Design the clockwise propeller, seen from above, for a palm-sized quadcopter of 78 g with four rotors. Each craft has two of this hand, so 200,000 a year.

It goes on a plain 1.0 mm steel motor shaft. Take the top of the motor's cap as zero: the shaft rises to 5.4 mm, and nothing else stands above the cap. Around the shaft you have a clear disc of 25 mm radius, up to 8 mm high; beyond it a light ring sweeps past.

Each propeller lifts 0.19 N in a hover and should reach 0.28 N on a nearly empty cell. The motor gives 1.4 mN·m at 30,000 rpm. Owners replace broken propellers by hand, without tools. It will hit walls, furniture and fingers.

Diameter is the cheapest way to lift, so I go to a 23 mm radius and keep 2 mm of the clear disc as margin. Three blades put more area into that disc than two. Their chord peaks at 9 mm, 15 mm out. The pitch is 26 mm per turn, held to 36 degrees near the hub.

Polypropylene bends in a collision where a stiffer plastic would snap, and it is light. A blade weighs about 0.09 g, so at 30,000 rpm it pulls with 0.00009 × 3,142² × 0.0135 = 12 N. Over some 2.8 mm² at the root that is about 4 MPa. A short rib on top stiffens each root against the lift.

The hub is 4.4 mm across and starts 1 mm above the cap. Its bore is 4.4 mm deep, with three flats 0.46 mm from the centre. They crush onto the shaft, while the corners between them spare the hub from splitting. It pushes on and pulls off by hand. The mould parts along each blade's mean line.

Each blade carries a raised A on top, 3 mm high and 0.15 mm proud, 12 mm out from the shaft. The other two rotors turn anticlockwise, and their propeller is this one's mirror image but for the letter. An owner who pushes this one onto their shafts gets a rotor that presses down and tips the craft over at take-off, and without a letter only the slant of the blades tells the two apart. The A adds about 0.5 mg to a blade, and on all three blades it keeps the balance. I ask the designer of the other hand for a B of the same height, which this program draws too.

The owner also has to see which shaft takes which letter. I ask the designer of the motor caps for an A at front left and rear right, and a B at front right and rear left. They are 2 mm high, as only 2.6 mm is free between the shaft's hole and the air slots, and sunk by 0.2 mm so that nothing stands above the caps. All four caps are moulded on one hoop, which would also snap on a quarter turn round and put every letter at the wrong shaft, so I ask for a key that prevents this. R and L would mislead, as each side of the craft has one rotor of either hand.

The part in CadQuery (millimetres):

```python
"""Propeller CW."""

from math import pi, radians, tan
import cadquery as cq

motor_len = 20
motor_z = 29.7
shaft_d = 1
shaft_out = 6.5
rib_crush = 0.04
hub_d, hub_z, hub_h, blade_z, blade_pitch, blade_steepest = 4.4, 51.8, 6.2, 2.7, 26, 36
blade_rows = ((1.5, 2.6, 1.2), (3.5, 3.2, 1.05), (6, 5, 0.95), (9, 7.1, 0.9), (12, 8.5, 0.85), (15, 9, 0.85),
              (18, 8.3, 0.8), (20.3, 6.7, 0.8), (21.9, 4.6, 0.75), (22.7, 2.6, 0.7), (23, 1, 0.6))  # radius, width, thickness
blade_edge, blade_camber = 0.5, 0.05
root_rib_rows = ((1.5, 1.6), (7, 0.35))  # on each blade: radius, height over the mean line
mark_r, mark_proud = 12, 0.15
marks = {-1: ([(-1.3, -1.5), (-0.75, -1.5), (-0.52, -0.8), (0.52, -0.8), (0.75, -1.5), (1.3, -1.5), (0.3, 1.5), (-0.3, 1.5)],
              [(-0.35, -0.3), (0.35, -0.3), (0, 0.75)]),
         1: ([(-1, -1.5), (0.7, -1.5), (1, -1.2), (1, -0.3), (0.75, 0), (1, 0.3), (1, 1.2), (0.7, 1.5), (-1, 1.5)],
             [(-0.5, -1), (0.5, -1), (0.5, -0.25), (-0.5, -0.25)], [(-0.5, 0.25), (0.5, 0.25), (0.5, 1), (-0.5, 1)])}  # A clockwise, B anticlockwise: outline, then eyes


def blade_line(radius, width, hand):
    """Trailing edge, middle and leading edge of a blade's mean line, as (y, z); hand 1 turns anticlockwise."""
    rise = width * min(blade_pitch / (2 * pi * radius), tan(radians(blade_steepest)))
    return (-hand * width / 2, blade_z - rise / 2), (0, blade_z + blade_camber * width), (hand * width / 2, blade_z + rise / 2)


def blade_section(radius, width, thick, hand):
    line, depths = blade_line(radius, width, hand), (blade_edge, thick, blade_edge)
    upper, lower = ([(y, z + side * depth / 2) for (y, z), depth in zip(line, depths)] for side in (1, -1))
    return (
        cq.Workplane("YZ", origin=(radius, 0, 0))
        .moveTo(*upper[0])
        .spline(upper[1:], includeCurrent=True)
        .lineTo(*lower[2])
        .spline([lower[1], lower[0]], includeCurrent=True)
        .close()
        .val()
    )


def root_rib_section(radius, high, hand):
    half, z = 0.3 + 0.4 * high, blade_z + 0.15
    rise = hand * half * tan(radians(blade_steepest))
    return (
        cq.Workplane("YZ", origin=(radius, 0, 0))
        .polyline([(-half, z - rise), (half, z + rise), (0.25, z + high), (-0.25, z + high)])
        .close()
        .val()
    )


def propeller(hand):
    """Origin at the foot of the hub."""
    r, bore_h = hub_d / 2, motor_z + motor_len + shaft_out - hub_z
    root_rib = cq.Solid.makeLoft([root_rib_section(*row, hand) for row in root_rib_rows], True)
    blade = cq.Workplane(obj=cq.Solid.makeLoft([blade_section(*row, hand) for row in blade_rows])).union(cq.Workplane(obj=root_rib))

    # the letter's top points outward; a raised copy of the blade trims it to its height
    letter = cq.Workplane(cq.Plane(origin=(mark_r, 0, 0), xDir=(0, -1, 0), normal=(0, 0, 1)))
    for points in marks[hand]:
        letter = letter.polyline(points).close()
    mark = letter.extrude(hub_h).intersect(blade.translate((0, 0, mark_proud)))

    part = (
        cq.Workplane("XZ")
        .polyline([(shaft_d / 2 + 0.3, 0), (r - 0.05, 0), (r, blade_z), (r - 0.05, hub_h), (0.7, hub_h), (0.6, hub_h - 0.5), (0, hub_h - 0.5),
                   (0, shaft_d / 2 + 0.3)])
        .close()
        .revolve(360, (0, 0, 0), (0, 1, 0))
        .faces(">Z")
        .edges(cq.selectors.RadiusNthSelector(-1))
        .fillet(0.6)
    )
    # three flats crush on the shaft, and the corners between them spare the hub
    flat = shaft_d / 2 - rib_crush
    half_side = flat * tan(radians(60))
    flats = cq.Workplane("XY").polyline([(2 * flat, 0), (-flat, half_side), (-flat, -half_side)]).close().extrude(bore_h)
    bore = cq.Workplane("XY").circle(shaft_d / 2 + rib_crush).extrude(bore_h).intersect(flats)
    part = part.cut(bore)

    for angle in (0, 120, 240):
        part = part.union(blade.rotate((0, 0, 0), (0, 0, 1), angle))
        part = part.union(mark.rotate((0, 0, 0), (0, 0, 1), angle))
    return part


result = propeller(-1)
```
